- Passengers in the row behind hold on to the top of a seat back while the cart moves. This part makes that bar comfortable and warm to the touch.
- The bar is a painted steel tube of 25 mm diameter. It is straight for 975 mm, then bends down at both ends.
- The part goes on after the bar has been welded and painted, when no end of the tube is free.
- Elderly hands, sometimes gloved; rain and frost when the cart's sides are open.
- 200 a year.

A bare 25 mm steel tube is thin and cold in winter. A foam sleeve brings it to 40 mm, which an elderly or gloved hand can close round, and its 7.5 mm wall insulates the palm from the steel.

The bore is 25 mm, the same as the tube, so the sleeve lies close without bunching. It is 960 mm long. That covers nearly all of the straight part and stops 7.5 mm before each bend, where the foam would wrinkle.

Stock foam tube, cut square to length, needs no tool of its own. Foam also answers the fitting problem: it can be slit along its underside, opened over the closed bar and glued shut, which a rigid tube couldn't.

CAD program (CadQuery, mm):

```python
"""Hand grip."""

import cadquery as cq

ROUND_TUBE = (25, 2)

GRIP = (40, 960)

result = (
    cq.Workplane("XY", origin=(0, 0, -GRIP[1] / 2))
    .circle(GRIP[0] / 2)
    .circle(ROUND_TUBE[0] / 2)
    .extrude(GRIP[1])
)
```
